- Two of these hold the floor and roof of a quadcopter's tail 30 mm apart.
- An M3 screw enters each end on the axis: 7.5 mm deep from below, 6 mm from above.
- Each screw is tightened to 0.6 N m, a pull of about 1,000 N.
- The end faces bear on laminate through 3.2 mm holes.
- A soft aerial holder slides down over the whole length from above and grips the outside. Its bore will be made to suit, so the outside should be round and slim.
- It sees crash shocks, damp and dust, and its mass counts.
- 1,600 a year.

A round post with a thread in each end is lathe work. I turn it from 6061 aluminium, light and strong enough here, at the full 30 mm length.

Diameter is a balance between mass and wall. At 5 mm there is 1 mm of metal outside an M3 thread. That ring is 12.6 mm², so a 1,000 N screw pull gives 80 MPa, well under the alloy's yield of about 275 MPa.

Threads are 8.5 mm deep in holes drilled 9.5 mm, so the longer 7.5 mm screw never bottoms. The same depth at both ends means the post can't be fitted upside down. The middle 11 mm stays solid.

A smooth outside would give too little hold while a screw is tightened. About 0.3 N m of the 0.6 N m reaches the post through its thread, and friction under the end face resists only about as much (1,000 N x 0.15 x 1.9 mm), so the post could spin with its screw. The lathe therefore rolls a fine knurl for the fingers round the solid middle 11 mm, which raises it to at most 5.2 mm across. Its grooves run lengthwise, so the soft holder can stretch and slide over them. I ask the holder's designer for a 5.2 mm bore at that height, with the grip above and below.

A 0.3 mm chamfer at each end leads the soft holder on. It also trims the bearing face to 4.4 mm, which puts about 140 MPa on the laminate, so settling there is to be tested.

The part in CadQuery (millimetres):

```python
"""Tail standoff, with a straight knurl round its solid middle."""

import cadquery as cq

ARM_T = 5
MIDDLE_T = 2
STANDOFF_LENGTH = 23
TAIL_STANDOFF_LENGTH = ARM_T + MIDDLE_T + STANDOFF_LENGTH
M3 = 3
M3_CORE = 2.5
STANDOFF_D, STANDOFF_CHAMFER, STANDOFF_THREAD, STANDOFF_DRILLED = 5, 0.3, 8.5, 9.5  # depths of the threads
KNURL_D, KNURL_DEPTH, KNURL_GROOVES = 5.2, 0.2, 36  # rolling raises the crests above the bar
length = TAIL_STANDOFF_LENGTH
knurl_length = length - 2 * STANDOFF_DRILLED

post = cq.Workplane("XY").circle(STANDOFF_D / 2).extrude(length).edges("%CIRCLE").chamfer(STANDOFF_CHAMFER)
knurl = cq.Workplane("XY").workplane(offset=STANDOFF_DRILLED).circle(KNURL_D / 2).extrude(knurl_length)
grooves = (
    cq.Workplane("XY")
    .workplane(offset=STANDOFF_DRILLED)
    .polarArray(KNURL_D / 2, 0, 360, KNURL_GROOVES)
    .polygon(4, 2 * KNURL_DEPTH)
    .extrude(knurl_length)
)
post = post.union(knurl).cut(grooves)
for end in (">Z", "<Z"):
    post = post.faces(end).workplane(origin=(0, 0, 0)).hole(M3, STANDOFF_THREAD)
    post = post.faces(end).workplane(origin=(0, 0, 0)).hole(M3_CORE, STANDOFF_DRILLED)

result = post
```
